Two of these guides carry the sliding jaws of a pneumatic gripper; at two per gripper, 80 are needed a year. Measured from the middle of its length, a guide passes through a centre plate that ends at ±22 mm and enters 20 mm sockets, 4 mm deep, in end plates whose inner faces stand at ±197 mm. Each end plate has a hole for an M8 screw, whose head seats 10.5 mm beyond the guide's end. A base beside the guides also sets the end plates' distance, so the two lengths must agree within 0.02 mm. Each jaw slides 75 mm on two lined bushes of 20 mm bore, centred at 38 and 104 mm when closed, which press in opposite directions with 1.6 kN each. Casting dust reaches the guide.

Lined bushes need a hard, smooth shaft, and dust would score a soft one, so the guide is cut from hardened, ground shafting. Its diameter is 19.96 mm, a running fit in the 20 mm bushes.

The closed jaw loads it most. The couple gives 1,600 × 66 / 175 = 603 N at the end plate, 93 mm from the outer bush. That is 56 N·m on 781 mm³, or 72 MPa.

The length is 2 × (197 + 4) = 402 mm, ground together with the gripper's other guides to suit the base. Each end is tapped M8, 21 mm deep, so a 25 mm screw engages 14.5 mm and can't bottom. Chamfers of 1 mm lead the guide through bushes and wipers.

The part in CadQuery (millimetres):

```python
"""Rear guide."""

import cadquery as cq

PITCH = {2.5: 0.45, 4: 0.7, 5: 0.8, 6: 1, 8: 1.25, 10: 1.5, 12: 1.75}  # ISO coarse
END_X = 197
REAR_D = 20
GUIDE_PLAY = 0.04
GUIDE_SOCKET, GUIDE_THREAD, GUIDE_LEAD = 4, 21, 1
GUIDE_L = 2 * (END_X + GUIDE_SOCKET)  # ground as a set, to suit the length of their base within 0.02


def core(d):
    """The tap drill."""
    return round(d - PITCH[d] + 0.01, 1)


def core_depth(d, depth):
    return depth + 3 * PITCH[d]


d = REAR_D
screw = 8

shaft = (
    cq.Workplane("XY")
    .circle((d - GUIDE_PLAY) / 2)
    .extrude(GUIDE_L / 2, both=True)
    .edges("%CIRCLE")
    .chamfer(GUIDE_LEAD)
)
for end in (">Z", "<Z"):
    shaft = (
        shaft.faces(end)
        .workplane()
        .cboreHole(core(screw), screw, GUIDE_THREAD, core_depth(screw, GUIDE_THREAD))
    )

result = shaft
```
